- Gives the heat of a chiller's condensing refrigerant to room air.
- Heat: 1.4 kW as an upper bound. Air: 300 m3/h at 25 °C. The refrigerant may condense at up to 65 °C.
- Sixteen straight copper tube runs, 8 mm outside once expanded, cross the pack from end to end. They lie in two rows of eight, 25 mm apart both ways, centred on the pack, and are expanded once in place.
- End plates stand 200 mm apart.
- Room across the tubes: 219 mm high and 74 mm along the airflow. A fan of 174 mm bore draws from one side and needs some free depth in front of it.
- Dust is vacuumed from the inlet side.
- 2,000 a year.

Air is the poor side of this exchanger, so the pack needs surface. Seventy-four fins of 50 x 210 mm, less the tube holes, give 74 x 2 x 9,710 mm2 = 1.44 m2. At 1.4 kW that is 970 W/m2. With an estimated 40 W/m2K, the fins run 24 K above the air, whose mean is about 32 °C. The refrigerant then condenses near 56 °C, under the limit; this is to be tested.

A depth of 50 mm covers both tube rows and leaves 24 mm for the air to spread toward the fan. A pitch of 2.7 mm keeps 2.55 mm open between fins, wide enough to vacuum. The stack is 197 mm long and fits between the end plates.

The fins are pressed from 0.15 mm aluminium 1050, which is soft enough to draw collars. The collars touch and so set the pitch, and they give the expanded tubes a wide contact. Their bore is 7.91 mm, so the tubes must go in thinner than that, and grip once they are expanded to 8 mm.

The model, in FreeCAD:

```python
"""Fin pack, drawn on end: X runs along the airflow, Y is up in the chiller, and Z runs along the tubes from the first fin."""

import FreeCAD as App
import Part
from FreeCAD import Vector

SIDES = (-1, 1)
TUBE_D = 8
FIN_H, FIN_DEPTH, FIN_T, FIN_PITCH, FINS = 210, 50, 0.15, 2.7, 74
TUBE_PITCH = 25
HAIRPINS = 8
CONDENSER_Y = 347
CONDENSER_Z = 156
ROW_Y = [CONDENSER_Y + s * TUBE_PITCH / 2 for s in SIDES]
TUBE_Z = [CONDENSER_Z + TUBE_PITCH * (i - (HAIRPINS - 1) / 2) for i in range(HAIRPINS)]
FIN_HOLE = TUBE_D - 0.09
FIN_HOLES = [(y - CONDENSER_Y, z - CONDENSER_Z) for y in ROW_Y for z in TUBE_Z]
STACK = (FINS - 1) * FIN_PITCH + FIN_T

fins = [
    Part.makeBox(FIN_DEPTH, FIN_H, FIN_T, Vector(-FIN_DEPTH / 2, -FIN_H / 2, i * FIN_PITCH))
    for i in range(FINS)
]
collars = [Part.makeCylinder(FIN_HOLE / 2 + FIN_T, STACK, Vector(x, y, 0)) for x, y in FIN_HOLES]
holes = [Part.makeCylinder(FIN_HOLE / 2, STACK, Vector(x, y, 0)) for x, y in FIN_HOLES]

pack = fins[0].multiFuse(fins[1:] + collars).removeSplitter()
pack = pack.cut(holes)

result = pack
Part.show(result)
```
